An ion source's anode is clamped by three M3 screws that come up through it. This piece receives their threads, and keeps plasma and metal vapour off the insulators beneath.

Datum: the anode's top face, positions as radius and angle.
- Anode: a central crown 42 mm in diameter, 3 mm high, on a shoulder 55 mm across.
- Clamp screws at 24.3 mm radius, 90, 210 and 330 degrees. Their tips end level with the datum.
- Insulated screws at 23.6 mm radius, 30, 150 and 270 degrees, stand in open bays below the shoulder. A 2 mm hexagon key must reach them from above.
- An earthed plate lies 1.3 mm above the datum; an earthed wall has a 58 mm bore. Keep that 1.3 mm everywhere.
- At anode voltage, up to 300 V, and about 1,000 °C.
- Must expand with the 304 stainless anode.
- 150 a year.

Matching the anode's growth at 1,000 °C settles the material: 304 stainless, the same as the anode. A flat ring does the rest, laser cut and then tapped in a jig.

It is 3 mm thick, so it ends flush with the crown and takes nothing from the 1.3 mm gap above. That depth gives the clamp screws six turns of M3 thread.

The bore is 42.3 mm, a loose fit on the 42 mm crown. The outside is 54 mm, 2 mm from the earthed wall when cold. The threads at 24.3 mm radius have about 1.7 mm of metal inside them and 1.2 mm outside.

Heat sets the outside. At 1,000 °C the ring grows by about 0.5 mm in radius, and its play on the crown can shift it by 0.15 mm. At 55 mm, level with the anode's shoulder, that would leave about 0.8 mm while the wall is still cool, 0.5 mm short of the 1.3 mm. At 54 mm it leaves just over 1.3 mm, with the anode centred in the wall. The shoulder grows as much and at 55 mm would come within about 1 mm of the wall, so the anode's designer is asked to bring it down to 54 mm too.

Over the insulated screws there are only 2.8 mm holes. A 2 mm key is 2.3 mm across its corners and passes, while the rest of each bay stays roofed against vapour.

The part in CadQuery (millimetres):

```python
"""Outer support. z = 0 is its underside, on the anode's shoulder, 3 mm below the datum."""

from math import cos, radians, sin
import cadquery as cq

CROWN_D = 42
STACK_D = 54  # keeps 1.3 mm to the cool wall when the ring is hot
STACK_R = 23.6
STACK_ANGLES = (30, 150, 270)
CLAMP_R = 24.3
CLAMP_ANGLES = (90, 210, 330)
KEY_HOLE = 2.8
OUTER_T = 3
CUT_PLAY = 0.3


def polar(r, angle):
    a = radians(angle)
    return r * cos(a), r * sin(a)


def around(r, angles):
    return [polar(r, angle) for angle in angles]


STACK_AT, CLAMP_AT = around(STACK_R, STACK_ANGLES), around(CLAMP_R, CLAMP_ANGLES)

result = (
    cq.Workplane("XY")
    .circle(STACK_D / 2)
    .circle((CROWN_D + CUT_PLAY) / 2)
    .extrude(OUTER_T)
    .pushPoints(CLAMP_AT)
    .circle(3 / 2)
    .cutThruAll()
    .pushPoints(STACK_AT)
    .circle(KEY_HOLE / 2)
    .cutThruAll()
)
```
